Four of these join a robot's base to its body across an open slot, through which a laser scanner looks out.

- Below: a 3.4 mm steel plate, its top face at z 175 above the floor.
- Above: a 3 mm steel deck, its underside at z 230.
- Places: x ±172, y ±90 from the robot's centre. They pass through round 24 mm openings in a plastic cover.
- Each carries a quarter of a 38 kg body. When the robot is lifted by its body, 33 kg of base hangs from the four.
- The body is lifted off for service; its fastenings are reached from below, with hand tools.
- They should hide little of the scanner's view. Drips of disinfectant reach them: hypochlorous acid, chlorine dioxide or 8% peroxide in water.
- 2,000 a year.

The two plates fix the length at 55 mm; the rest is about fastening and view. The loads are small: 33 kg over four posts is 81 N of pull each. Thread size and handling set the section.

I saw them from 19.05 mm hexagon bar. It measures 22 mm over its corners, so it passes the 24 mm opening, and it leaves 5.5 mm of steel round an M8 thread. The flats take a spanner while a screw is tightened, which round bar wouldn't allow.

Both ends are faced, so the body sits level, and tapped M8 in holes 18 mm deep. That leaves 19 mm solid in the middle. A screw from below then frees each post together with the body, while a stud at the top joins it to the deck and whatever stands above. The thread mouths are countersunk. The bar is stainless steel 316, left unplated. Zinc-plated mild steel wouldn't last under the drips: all three disinfectants attack zinc, and then the steel rusts. Stainless threads can seize on each other, so screws and studs go in wet with medium thread-locker, which lubricates them and still lets go to hand tools.

CAD program (build123d, mm):

```python
"""Post, about its own axis. Its lower end is at z = 0, which is 175 above the floor.

Hexagon bar, stainless steel 316, unplated: disinfectant drips on it.
"""

from build123d import *

POST_AF = 19.05
POST_L = 55
POST_HOLE = 18
UP = Vector(0, 0, 1)
DOWN = Vector(0, 0, -1)


def facing(point, way):
    """The place at point whose z looks along way."""
    way = Vector(way).normalized()
    return Location(Plane(point, x_dir=(1, 0, 0) if abs(way.X) < 1e-9 else UP.cross(way), z_dir=way))


length = POST_L

with BuildPart() as pillar:
    with BuildSketch():
        RegularPolygon(POST_AF / 2, 6, major_radius=False)
    extrude(amount=length)
    for z, way in ((0, DOWN), (length, UP)):
        with Locations(facing((0, 0, z), way)):
            CounterSinkHole(4, 4.5, POST_HOLE, counter_sink_angle=90)  # M8

result = pillar.part
```
